Background: a quadcopter stands on two splayed legs. This part is the straight member between the upper socket and the foot joint.

Datum: the socket's shoulder, measured down the leg's axis, which leans 18° from vertical.
- The socket grips from 0 to 18, closing to a 15.96 bore. An M2.5 bolt crosses at 13.5, running fore and aft.
- The foot joint grips from 143 to 157, with the same bore, and stops the end at 157. Pegs of 2.9 diameter enter 1.6 deep from both sides at 150, square to the bolt.
- The ground load acts at 169: 41 N upward, together with 20 N sideways applied 112 fore or aft of the axis.
- Low cost matters more than stiffness; wet grass.
- 40,000 a year.

At the socket's mouth the two loads bend the leg with 41 sin 18° x 151 + 20 cos 18° x 151 = 4.8 N m. A tube of 16 outside and 14 inside has a section modulus of 166 mm³, so it sees 29 MPa. Phenolic laminate tube carries that, and it is cheaper than carbon.

It is sawn to 157 and drilled in one jig, so both holes keep their right angle. The 2.7 bolt hole runs fore and aft, which puts it on the neutral axis when the leg bends sideways. The 3 mm holes at the foot leave the pegs 0.1 of play.

The sideways load also twists the tube with 2.1 N m. If the clamp's friction is ignored, the bolt presses each 1 mm wall with about 142 N, or 57 MPa over its 2.5 mm width. That is the most heavily loaded spot.

CAD program (OpenSCAD, mm):

```openscad
/* Leg tube. Origin at the middle of its length, z up along the leg, y fore and aft; the socket's shoulder is at z = 78.5. */

$fn = 96;

M25_CLEAR = 2.7;
LEG_L = 173;
LEG_D = 16;
TUBE_WALL = 1;
SOCKET_D = 20;
SOCKET_BOLT = 17.5;
SOCKET_SEAT = 4;
TEE_SEAT = 12;
TEE_PEG_HOLE = 3;
TEE_PEG_Z = 19;
LEG_TUBE_L = LEG_L - SOCKET_SEAT - TEE_SEAT;
LEG_BOLT_Z = LEG_TUBE_L / 2 + SOCKET_SEAT - SOCKET_BOLT;
LEG_PEG_Z = TEE_PEG_Z - TEE_SEAT - LEG_TUBE_L / 2;

module tube(diameter, length) {
    linear_extrude(length, center = true)
        difference() {
            circle(d = diameter);
            circle(r = diameter / 2 - TUBE_WALL);
        }
}

difference() {
    tube(LEG_D, LEG_TUBE_L);
    translate([0, 0, LEG_BOLT_Z])
        rotate([90, 0, 0])
            cylinder(h = SOCKET_D, d = M25_CLEAR, center = true);
    translate([0, 0, LEG_PEG_Z])
        rotate([0, 90, 0])
            cylinder(h = SOCKET_D, d = TEE_PEG_HOLE, center = true);
}
```
